A mower's key panel shows its state by a glowing line that can be read from across the garden. Please design the piece that fills the slot and spreads the light.

Measure from the centre of the slot at the panel's top face, z up. The slot is 3.8 × 114.2 mm with corner radii of 1.1 mm, through a PC-ABS panel 2.5 mm thick. A translucent rubber mat, here a sheet 1.2 mm thick with nothing under it, lies underneath with its top at z −4.2, and a row of lamps stands on a board 7.2 mm below that top. On one side the flange of a moving key begins 6.5 mm from the slot's centreline; on the other, the next opening begins at 8.2 mm. Fingers will press on the line, and sun and rain reach it. It must not fall out or be pushed in. Yearly need: 30,000.

Separate lamps have to look like one line, so the piece must scatter light as well as pass it. I choose white, diffusing polycarbonate, which also stands up to fingers and knocks. Sun yellows the plain kind, so it must be a UV-stabilised grade.

The bar is 3.6 mm wide and 114 mm long, with 0.1 mm of play to the slot on each side. It rises 0.4 mm above the panel, so the line can also be seen at a low angle. One degree of draft lets it slide into the slot from below.

A flange, 6.6 × 117 mm, lies in the 1.7 mm between panel and mat. It is 1.5 mm thick, which leaves 0.2 mm over it for glue. The panel keeps it from coming out, but the mat alone wouldn't keep it from being pushed in: that is a 1.2 mm sheet with 6 mm of air under it. Even if it were held fast 10 mm from each long side of the flange, rubber of 3 MPa would give 2.9 mm under about 13 N, and a loose bar would be out of its slot. A fingertip is too wide to follow it down the slot, but a fingernail or a tool's tip isn't, and can push harder than that. So I have the flange glued to the panel's underside all round, on the 1.4 mm by which it reaches past the slot, with a glue that doesn't craze polycarbonate. This is done before the moving key and the mat go in. The panel lies face down on a jig, and the bar stands in a groove 0.4 mm deep there, so that the glue keeps its 0.2 mm while it sets. A fingertip's push of 50 N comes mostly on the 12 mm of the line under it, where the two strips of glue have some 34 mm², and loads them with about 1.5 MPa. A tough two-part polyurethane can bear that. A firm push on the glued line still has to be tested. Its edge stays 3.2 mm from the moving key. Injection moulding makes bar and flange together, and the gate sits at one end of the flange, where the panel hides it.

The model, in CadQuery:

```python
"""Light bar. The slot's centre is at x = 16.5, y = 0; z is 0 at the panel's top face."""

import cadquery as cq

DRAFT = 1
LIGHT_BAR = (14.7, 18.3, -57, 57)
PANEL_T = 2.5
MAT_H = -4.2
GLUE_T = 0.2  # between the flange and the panel's underside, all round


def rect(x0, x1, y0, y1, radius, by=0):
    """A rounded rectangle moved outward, corner radii with it."""
    return (
        cq.Sketch()
        .push([((x0 + x1) / 2, (y0 + y1) / 2)])
        .rect(x1 - x0 + 2 * by, y1 - y0 + 2 * by)
        .reset()
        .vertices()
        .fillet(radius + by)
        .reset()
    )


def level(z):
    return cq.Workplane("XY", origin=(0, 0, z))


flange = level(MAT_H).placeSketch(rect(*LIGHT_BAR, 1, by=1.5)).extrude(-MAT_H - PANEL_T - GLUE_T)
bar = level(-PANEL_T - GLUE_T).placeSketch(rect(*LIGHT_BAR, 1)).extrude(PANEL_T + GLUE_T + 0.4, taper=DRAFT)

result = flange.union(bar)
```
